Weight is wanted low beside a stacker's drive wheel, under the rear deck: one piece each side, 400 a year. Coordinates start at the steering axis on the floor, x aft, y outward, z up.

- At least 110 kg each, hung from the deck's underside at z = 265 by M16 studs at (−80, 330) and (90, 330). Keep 50 mm above the floor.
- The drive unit sweeps a 150 mm radius. Leave the middle free to y = 95 behind it for leads and a steering column. The drive's M12 bolts stand 5 mm out of the deck's underside at y = 200, x = −150, 0 and 145.
- The side plate's inner face is at y = 392. The rear wall's inner face follows x = 342 − 0.306y, with a 152 mm corner radius between them. Both are weldments, so leave at least 10 mm.
- Toward the front, the floor plate ends at x = −195. The block is raised past it from below.
- A socket for M10 guard bolts must reach two places from the wheel's side: (20, 392, 165), square to the side plate, and (285, 188, 165), along a line 17° outward from straight aft.
- One design must serve left and right.

The space is irregular in plan but constant in height, which suits a thick plate cut by flame. I use S235, 200 mm thick, from z = 65 to 265.

The outer edge follows the side and rear walls 12 mm inside them, with a 140 mm corner radius. The inner edge runs at y = 214 beside the drive, 8 mm clear of its bolts. Behind x = 165, 15 mm beyond the drive's sweep, the block reaches inward to y = 105. That gives about 81,000 mm² in plan and 126 kg after drilling.

Two 25 mm holes cross the block at mid-height, one square to the side plate and one along the slanted bolt line. A socket passes through them to the guard bolts. M16 threads 32 mm deep are cut in both faces. Turned over, the block therefore fits the other side, and the crossing holes still line up because they sit at half its thickness.

The part in CadQuery (millimetres):

```python
"""Lower ballast, as it lies on the +y side.

x runs aft from the front axle, so the steering axis is at x = 1080; z runs up from the block's underside, 65 above the floor.
The skirt is the rear wall.
"""

import math
import cadquery as cq

HALF = 400
SIDE_REAR = 1190
DECK_Z, DECK_T, DECK_FRONT = 280, 15, 890  # the rear deck
SKIRT_R = 160
SKIRT_TURN = 73
PITCH = {3: 0.5, 4: 0.7, 5: 0.8, 6: 1, 8: 1.25, 10: 1.5, 12: 1.75, 16: 2}
SOCKET_HOLE = 25


def sin(degrees):
    return math.sin(math.radians(degrees))


def cos(degrees):
    return math.cos(math.radians(degrees))


def tan(degrees):
    return math.tan(math.radians(degrees))


def grid(xs, ys):
    return [(x, y) for x in xs for y in ys]


def outline(points, height):
    """A closed outline through (x, y, corner radius), extruded."""
    body = cq.Workplane("XY").polyline([p[:2] for p in points]).close().extrude(height)
    for x, y, radius in points:
        body = body.edges(cq.selectors.NearestToPointSelector((x, y, height / 2))).fillet(radius)
    return body


def rod(d, start, way, length):
    return cq.Workplane(cq.Plane(origin=start, xDir=(0, 0, 1), normal=way)).circle(d / 2).extrude(length)


def tapped(d, depth):
    """Blind threads, drilled three pitches deeper."""
    drill = round(d - PITCH[d] + 0.01, 1) / 2
    drilled = depth + 3 * PITCH[d]
    return (
        cq.Workplane("XZ")
        .polyline([
            (0, 0),
            (d / 2, 0),
            (d / 2, depth),
            (drill, depth),
            (drill, drilled),
            (0, drilled + drill / tan(59)),  # the drill's point
        ])
        .close()
        .revolve(360, (0, 0, 0), (0, 1, 0))
    )


SKIRT_CORNER = SIDE_REAR + SKIRT_R * tan(SKIRT_TURN / 2)
SKIRT_NOSE = SKIRT_CORNER + HALF / tan(SKIRT_TURN)
GUARD_BOLT_X, GUARD_BOLT_Y, GUARD_BOLT_Z = 1100, 190, 165
BLOCK_BOLT_X, BLOCK_BOLT_Y = (1000, 1170), 330
DRIVE_BOLT_Y = 200
SCANNER_CABLE_Y = 85

LOWER_T = 200
SKIRT_GAP = 20
LOWER_Z = DECK_Z - DECK_T - LOWER_T
BLOCK_BOLTS, BLOCK_THREAD = grid(BLOCK_BOLT_X, (BLOCK_BOLT_Y,)), 32


def make_lower_ballast():  # follows the skirt round the wheel's well; the near one is turned over
    front, well, inner, gap = DECK_FRONT + 5, 1245, DRIVE_BOLT_Y + 14, SCANNER_CABLE_Y + 20
    flank = lambda y: SKIRT_NOSE - SKIRT_GAP / sin(SKIRT_TURN) - y / tan(SKIRT_TURN)
    bolt_z = GUARD_BOLT_Z - LOWER_Z

    part = outline(
        [
            (front, inner, 10),
            (well, inner, 20),
            (well, gap, 10),
            (flank(gap), gap, 10),
            (flank(HALF - SKIRT_GAP), HALF - SKIRT_GAP, SKIRT_R - SKIRT_GAP),
            (front, HALF - SKIRT_GAP, 10),
        ],
        LOWER_T,
    )

    thread = tapped(16, BLOCK_THREAD)
    for x, y in BLOCK_BOLTS:
        hole = thread.translate((x, y, 0))
        part = part.cut(hole).cut(hole.mirror("XY", (0, 0, LOWER_T / 2)))

    # a socket reaches the guard's bolts through these
    part = part.cut(rod(SOCKET_HOLE, (GUARD_BOLT_X, HALF, bolt_z), (0, -1, 0), 200))
    skirt_bolt = (SKIRT_NOSE - GUARD_BOLT_Y / tan(SKIRT_TURN), GUARD_BOLT_Y, bolt_z)
    return part.cut(rod(SOCKET_HOLE, skirt_bolt, (-sin(SKIRT_TURN), -cos(SKIRT_TURN), 0), 200))


result = make_lower_ballast()
```
